Connects two hydraulic rotary actuators at a glass robot's wrist, back to back, with their axes crossing at right angles.
- Datum: the first actuator's axis; x sideways, z toward the glass.
- First actuator: a turning flange, 110 mm across, with twelve M10 threads on an 88 mm circle, the first 15 degrees from x. Its fixed housing, 152 mm across, lies 4 mm behind the flange's face.
- Second actuator: a block 160 mm wide with M10 threads at x ±62, z 105 and x ±66, z -64. Both mating faces are flat.
- The block is located by a 12 mm round pin at x -62, z 50 and a diamond pin with an 8 mm shank at x 62, z 50.
- The beam that carries the glass sweeps past at z 143.
- Load: 2.1 kNm, as torque about the datum axis or as bending.
- Outdoors. 30 a year.

Both actuators bolt flat against this plate. The flange's screw heads lie under the block, so they may not stand out. The block's heads would clear the fixed housing by 8 mm, but sunk they take the same 25 mm screws. I make the plate 20 mm thick and sink each set from the opposite side, 10.5 mm deep, which leaves 9.5 mm under every M10 head.

As torque, 2.1 kNm is 4 kN on each of the twelve screws at 44 mm radius. As bending, it pulls 12.4 kN on one pair of block screws, whose rows are 169 mm apart, or 6.2 kN each, and up to 8 kN on the outermost of the twelve. The screws stand in 11 mm holes, so friction has to carry the torque. M10 carries both in class 12.9: tightened to about 48 kN, each screw grips with 7 kN at a friction of 0.15. Class 8.8, at about 28 kN, would grip with 4.2 kN, which leaves almost nothing in hand.

The outline is 160 mm wide like the block, and runs from z -80 to 128, 15 mm short of the beam's sweep. One pin hole is 12 mm and the other 8 mm, each slightly under size for a press fit.

S355 plate is cut by laser. The holes are drilled in a jig and counterbored from both sides on the mill. The two pin holes are then reamed, as a drill can't hold a press fit. The plate is painted against the weather, but stays bare in the pin holes, under the screw heads and where the actuators sit, so that the screws clamp steel on steel.

CAD program (CadQuery, mm):

```python
"""Head plate. The origin is on the first actuator's axis, X is sideways and Y points toward the glass (the brief's z); Z runs from the block's face at 0 to the flange's face at 20."""

import math
import cadquery as cq

SWIVEL_PCD = 88
SWIVEL_SCREWS = 12
HEAD_PLATE_T = 20
HEAD_HALF = 80
HEAD_LOW = -80
HEAD_HIGH = 128
ROTATOR_HOLES = [(-62, 105), (62, 105), (-66, -64), (66, -64)]
ROTATOR_DOWELS = [(-62, 50), (62, 50)]
DOWEL_SEAT = 11.97
DIAMOND_SEAT = 7.98
CLEAR = {3: 3.2, 4: 4.5, 5: 5.5, 6: 6.6, 8: 9, 10: 11, 12: 13.5, 16: 17.5}


def ring(diameter, count, first=0.5):
    """Points on a bolt circle, the first one so many steps from +X."""
    return [(diameter / 2 * math.cos(a), diameter / 2 * math.sin(a)) for a in (2 * math.pi * (k + first) / count for k in range(count))]


plate = (
    cq.Workplane("XY")
    .center(0, (HEAD_LOW + HEAD_HIGH) / 2)
    .rect(2 * HEAD_HALF, HEAD_HIGH - HEAD_LOW)
    .extrude(HEAD_PLATE_T)
    .edges("|Z")
    .fillet(3)
)
plate = (
    plate.faces("<Z")
    .workplane(origin=(0, 0, 0))
    .pushPoints(ring(SWIVEL_PCD, SWIVEL_SCREWS))
    .cboreHole(CLEAR[10], 18, 10.5)
)
plate = (
    plate.faces(">Z")
    .workplane(origin=(0, 0, HEAD_PLATE_T))
    .pushPoints(ROTATOR_HOLES)
    .cboreHole(CLEAR[10], 18, 10.5)
    .pushPoints(ROTATOR_DOWELS[:1])
    .hole(DOWEL_SEAT)
    .pushPoints(ROTATOR_DOWELS[1:])
    .hole(DIAMOND_SEAT)
)

result = plate
```
